In a conveyor's floor stand, this piece joins the end of a horizontal bar to the inner face of an upright leg. The bar's end is 66 mm wide and 38 high, with M6 threads 8.5 mm either side of its centre. The leg's face is also 66 wide and has two vertical T-slots, 24 mm either side of the same centre, with 8.4 mm mouths for M8 bolts and square nuts. The gap between bar and leg is 5 mm. The bolts go in from the bar's side, with heads 17.4 mm across, and need room for a key. The joint takes 28 N m of racking in either direction, dry and indoors. With eight to a conveyor, 16,000 are made a year.

The 5 mm gap calls for a flat plate with nothing standing out toward the leg. So the bar's M6 screws are countersunk 3.45 mm into it, and the M8 bolts go in beside the bar.

Racking works both ways, so one bolt belongs above the bar and one below. Placing them in opposite slots, 41 mm above and below centre, makes a Z-shaped plate 66 wide and 102 high. It needs two bolts where a full rectangle would invite four. The bolt heads clear the bar by about 13 mm.

At 28 N m the upper bolt pulls about 28 / 0.092 = 300 N. The bar holds the plate only by its two screws at mid-height, so the bolt bends it hardest there, 41 mm away, where the countersinks leave 39 of its 66 mm: about 76 MPa, under half the 160 MPa at which 5052-H32 yields. The 5052 sheet is laser cut, countersunk, tumbled and anodised.

The part in CadQuery (millimetres):

```python
"""End plate. z = 0 lies on the crossbar's end, +z toward the leg; y is up."""

import cadquery as cq

SIDES = (-1, 1)
CLEAR = {3: 3.4, 4: 4.5, 5: 5.5, 6: 6.6, 8: 9}
SINK = {3: 6.8, 4: 9, 5: 11.3, 6: 13.5}  # ISO 10642
LEG_T = 38
LEG_W = 66
LEG_SLOT_Y = 24
LEG_MOUTH = 8.4
CROSSBAR_SCREW_Y = 8.5
END_PLATE_T, END_PLATE_H, END_PLATE_R, END_SLOPE_YS, END_BOLT_Z = 5, 102, 2.5, (-17, 15), 41

half = [(LEG_W / 2, -LEG_T / 2), (LEG_W / 2, END_PLATE_H / 2), (END_SLOPE_YS[1], END_PLATE_H / 2), (END_SLOPE_YS[0], LEG_T / 2)]

result = (
    cq.Workplane("XY")
    .polyline(half + [(-x, -y) for x, y in half])
    .close()
    .extrude(END_PLATE_T)
    .edges("|Z")
    .fillet(END_PLATE_R)
    .faces(">Z")
    .workplane(origin=(0, 0, 0))
    .pushPoints([(s * LEG_SLOT_Y, s * END_BOLT_Z) for s in SIDES])
    .hole(LEG_MOUTH)
    .faces(">Z")
    .workplane(origin=(0, 0, 0))
    .pushPoints([(s * CROSSBAR_SCREW_Y, 0) for s in SIDES])
    .cskHole(CLEAR[6], SINK[6], 90)
)
```
